- Holds a battery down on a robot's floor plate and carries the computer above it.
- Datum: battery centre, plate surface z 0.
- Battery: 112 (x) x 70 (y) x 38 mm high, 620 g. It must not slide or rattle, nor be pressed hard.
- M3 nuts in the plate at (±67, ±12).
- Computer board: 100 x 80 mm, M3 holes at (±43, ±25), about 0.2 kg with its fan, on 8 mm standoffs.
- A circuit board's edge lies at x −74.
- Starts, stops and knocks in every level direction.
- The battery must come out with a hex key.
- 200 a year.

One bent strip can do both jobs. It is 2 mm 5052, which bends at a 2 mm radius: two legs, a flat top and feet turned outward. The legs stand 0.8 mm off the battery's ends. The feet stop at x ±72, 2 mm short of the neighbouring board.

Front and back, a lip 60 mm wide turns down from the top and overlaps the battery by 10 mm, so it can't slide out. The top's underside is 42 mm up, which leaves 4 mm over the battery for a foam pad to press it down gently.

The strip is 62 mm deep, enough to put the computer's four standoffs beside the lips. They clinch into 4.2 mm holes. Lips are bent first, then feet, then legs. Four screws free the battery, with the computer still on the bridge.

CAD program (build123d, mm):

```python
"""Battery bridge."""

from build123d import *

CLEAR = {2.5: 2.7, 3: 3.4, 4: 4.5}  # clearance holes
CLINCH = {3: (4.2, 6.3, 1.5), 4: (5.4, 7.9, 2)}  # hole, body across, body high
CLINCH_HOLE = CLINCH[3][0]
BEND_R = 2
PACK_W = 112
PACK_D = 70
PACK_H = 38
PACK_PLAY = 0.8
BRIDGE_T, BRIDGE_D, BRIDGE_FOOT_X, BRIDGE_SCREWS, LIP_W, LIP_H = 2, 62, 72, (134, 24), 60, 16
PAD_SQUEEZED = 4
BRIDGE_H = PACK_H + PAD_SQUEEZED + BRIDGE_T
COMPUTER_SCREWS = (86, 50)


def corners(size, at=(0, 0)):
    return [(at[0] + i * size[0] / 2, at[1] + j * size[1] / 2) for j in (-1, 1) for i in (-1, 1)]


def hat(half, top, foot, t):
    """A strip t thick, seen on edge: its inside reaches half to each side, its legs go down to z = 0, and feet turn out to foot."""
    outer = [(foot, t), (half + t, t), (half + t, top)]
    inner = [(half, top - t), (half, 0), (foot, 0)]
    with BuildSketch() as section:
        Polygon(*outer, *[(-x, z) for x, z in reversed(outer)], *[(-x, z) for x, z in reversed(inner)], *inner, align=None)
        for (x, z), radius in ((outer[1], BEND_R), (inner[0], BEND_R), (outer[2], BEND_R + t), (inner[1], BEND_R + t)):
            fillet([v for v in section.vertices() if abs(abs(v.X) - x) < 0.01 and abs(v.Y - z) < 0.01], radius)
    return section.sketch


with BuildPart() as bridge:
    with BuildSketch(Plane.XZ):
        add(hat(PACK_W / 2 + PACK_PLAY, BRIDGE_H, BRIDGE_FOOT_X, BRIDGE_T))
    extrude(amount=BRIDGE_D / 2, both=True)
    with BuildSketch(Plane.YZ):
        add(hat(PACK_D / 2 + PACK_PLAY, BRIDGE_H, BRIDGE_FOOT_X, BRIDGE_T))
        with Locations((0, BRIDGE_H)):
            Rectangle(2 * PACK_D, LIP_H, align=(Align.CENTER, Align.MAX), mode=Mode.INTERSECT)
    extrude(amount=LIP_W / 2, both=True)
    for size, d in ((BRIDGE_SCREWS, CLEAR[3]), (COMPUTER_SCREWS, CLINCH_HOLE)):
        with Locations(*corners(size)):
            Hole(d / 2)

result = bridge.part
```
